A field tripod's lifting column, 45 mm in diameter with two lengthwise grooves, slides by hand crank through two of these guides, one in the hub and one in the top of the gear housing. Measured from the face that each guide's head rests on, its aluminium seat is 50.1 mm in bore, with a 50.9 mm groove from 11.3 to 14.3 mm deep; in the hub a tube begins at 14 mm. The hub's guide also centres the housing by a 56.1 mm bore round its head, the upper one is landed on by a 62 mm collar with up to 600 N, and all 200 a year must stay put and run without grease through dust, dew and frost.

The guide has to run dry, so it is acetal, which slides on anodised aluminium without grease to hold dust. At 200 a year it is turned from tube, with no mould.

The bore is 45.4 mm, 0.2 a side over the column, and is plain and round, so it bridges both grooves.

The seat is 50.16 mm, a light press of 0.06. Acetal shrinks out of such a fit in frost, so a barb at the lower end snaps into the groove. Its crest of 50.71 mm catches 0.3 mm a side behind the 50.1 bore, and a ramp leads it in. The body is 14 mm long and ends where the tube begins.

The head is 56 mm across, to centre the housing, and 5 mm thick. When the collar lands, 600 N on about 600 mm² of its top is 1 MPa.

The model, in CadQuery:

```python
"""Column bush."""

import cadquery as cq

LEAD = 0.5  # lead-in of bores, seats and shaft ends
TUBE_D = 50
BUSH_FLANGE_D, BUSH_FLANGE_T, BUSH_L, BUSH_BORE, BUSH_SEAT = 56, 5, 14, 45.4, TUBE_D + 0.16
BARB = 0.55
BARB_L = 2.5


def turned(points):
    """An outline of (diameter, z) points, revolved about z."""
    return (
        cq.Workplane("XZ")
        .polyline([(d / 2, z) for d, z in points])
        .close()
        .revolve(360, (0, 0), (0, 1))
    )


def barb(seat, end, way):
    """The ramp, crest and catch at the end of a snap-in bush."""
    return [(seat - 0.5, end), (seat + BARB, end + way * (BARB_L - 0.5)), (seat + BARB, end + way * BARB_L), (seat, end + way * BARB_L)]


def make_column_bush():
    return turned([(BUSH_BORE, -BUSH_L), *barb(BUSH_SEAT, -BUSH_L, 1), (BUSH_SEAT, 0), (BUSH_FLANGE_D, 0), (BUSH_FLANGE_D, BUSH_FLANGE_T - 1),
                   (BUSH_FLANGE_D - 2, BUSH_FLANGE_T), (BUSH_BORE + 1, BUSH_FLANGE_T), (BUSH_BORE, BUSH_FLANGE_T - LEAD)])


result = make_column_bush()
```
